A submarine model carries an 11 kg emergency weight in its keel, held by a magnet. Design the member that the magnet hangs from. Two a year.

- It spans between two frames whose facing sides are 440 mm apart. Each has two holes for M6 screws, 40 mm apart and 193.5 mm below the shaft line.
- The magnet's back lies 199.5 mm below the shaft line, 145 mm from the aft frame. It is 70 mm across with a central M8 thread.
- Its lead leaves the back 25 mm forward of centre, with a 22 mm plug already fitted. The 4 mm cable then runs over the top.
- A container's underside is 180 mm below the shaft line.
- The weight needs a 4 mm locating pin 55 mm aft of the magnet's centre, and an M8 thread 56 mm forward for a transport screw.
- Pulling the weight off by hand takes up to 700 N.
- Fresh water.

Pulling the weight off the magnet is the worst load, far above its own 110 N. With 700 N at 145 mm from one end, a beam resting on its ends sees about 68 N m.

Between magnet and container there are 19.5 mm. A flat bar 12 mm thick leaves 7.5 mm, room for the cable. I saw it 440 mm long from 60 x 12 mm aluminium 6061-T6, drill it and anodise it. The weakest section is at the hole for the lead, where 35 mm of width remain and the stress is about 72 MPa. The alloy takes several times that.

That hole is 25 mm across, so the 22 mm plug goes through without being cut off. The magnet's screw is countersunk to keep the top clear for the cable. The two threaded holes in each end are 13 mm deep, in the middle of the bar's thickness. They stand 40 mm apart, so the bar cannot twist.

The part in CadQuery (millimetres):

```python
"""Keel beam. X runs forward from the hull's station 0: the aft frame's face is at 2015, the magnet's centre at 2160. Z is 0 on the shaft line."""

import cadquery as cq

FRAME_PITCH, FRAME_T = 460, 20
FRAME_X = [625 + k * FRAME_PITCH for k in range(8)]
BLADE_PIN_D = 4
SADDLE_X = FRAME_X[2:6]
BAY = FRAME_PITCH - FRAME_T
DROP_X = 2160
DROP_PIN_X = -55
DROP_LOCK = (56, -224)
KEEL_BEAM, KEEL_BEAM_Z, KEEL_SCREW_Y = (BAY, 60, 12), -193.5, 20
MAGNET_SINK = 18
MAGNET_LEAD_R = 25
MAGNET_WAY_D = 25
CLEARANCE = {2: 2.4, 2.5: 2.9, 3: 3.4, 4: 4.5, 5: 5.5, 6: 6.6, 8: 9, 10: 11}

KEEL_SCREWS = [(side * KEEL_SCREW_Y, KEEL_BEAM_Z) for side in (-1, 1)]
BEAM_ENDS = (SADDLE_X[1] + FRAME_T / 2, SADDLE_X[2] - FRAME_T / 2)

part = (
    cq.Workplane("XY", origin=(sum(BEAM_ENDS) / 2, 0, KEEL_BEAM_Z))
    .box(*KEEL_BEAM)
    .faces(">Z")
    .workplane(origin=(DROP_X, 0, 0))
    .pushPoints([(0, 0)])
    .cskHole(CLEARANCE[8], MAGNET_SINK, 90)
    .pushPoints([(MAGNET_LEAD_R + MAGNET_WAY_D / 4, 0)])
    .hole(MAGNET_WAY_D)
    .pushPoints([(DROP_PIN_X, 0)])
    .hole(BLADE_PIN_D)
    .pushPoints([(DROP_LOCK[0], 0)])
    .hole(8)
)

for x, way in zip(BEAM_ENDS, (-1, 1)):
    part = part.cut(
        cq.Workplane("YZ", origin=(x, 0, 0)).pushPoints(KEEL_SCREWS).circle(6 / 2).extrude(-way * 13)
    )

result = part
```
